A connector box on a robot's foot is made of folded steel sheets 3 and 4 mm thick, with a flat side wall at each end. Four of these parts run across it and join the sheets, so the side walls and the plug panel can come off for service. The datum is the middle of the box's width.

- Box 260 mm wide between the gaskets of its side walls.
- Front, rear or panel sheet: two M6 screws at ±108 mm.
- Each side wall: one M6 screw into the end, pressing a 1 mm gasket.
- A plug is pushed into the panel by hand with up to 300 N.
- 1,200 a year.

The sheets are too thin for a durable M6 thread, so the posts supply it. A square bar gives a flat face to the sheet and a flat end to the gasket without any milling. Each post is sawn to 260 mm from 20 × 20 mm 6061-T6 bar and tapped in a jig.

The cross holes at ±108 mm are tapped right through, which gives 20 mm of thread in aluminium and lets the post be fitted either way round. The end holes are tapped 11 mm deep, and 7 mm of metal stays round each thread.

The side walls hold the post at its ends, so a push of 300 N in the middle of the 260 mm span gives 19.5 N m, or 14.6 MPa in the bar, and bending does not set the size.

The model, in CadQuery:

```python
"""Box post."""

import math
import cadquery as cq

POINT_ANGLE = 118
BOX_W = 260
POST = 20
POST_SPAN = 108
TAP = 6
TAP_PITCH = 1
TAP_DEPTH = 11

# Diameter of the drill, and how deep its full diameter goes.
d = TAP - TAP_PITCH
depth = TAP_DEPTH + 2 * TAP_PITCH
point = d / 2 / math.tan(math.radians(POINT_ANGLE / 2))

end = BOX_W / 2
tap = (
    cq.Workplane("XY")
    .polyline([
        (end, 0),
        (end, TAP / 2),
        (end - TAP_DEPTH, TAP / 2),
        (end - TAP_DEPTH, d / 2),
        (end - depth, d / 2),
        (end - depth - point, 0),
    ])
    .close()
    .revolve(360, (0, 0, 0), (1, 0, 0))
)

post = (
    cq.Workplane("XY")
    .box(BOX_W, POST, POST)
    .faces(">Z")
    .workplane(origin=(0, 0, POST / 2))
    .pushPoints([(-POST_SPAN, 0), (POST_SPAN, 0)])
    .hole(TAP)
    .cut(tap)
    .cut(tap.mirror("YZ"))
)

result = post
```
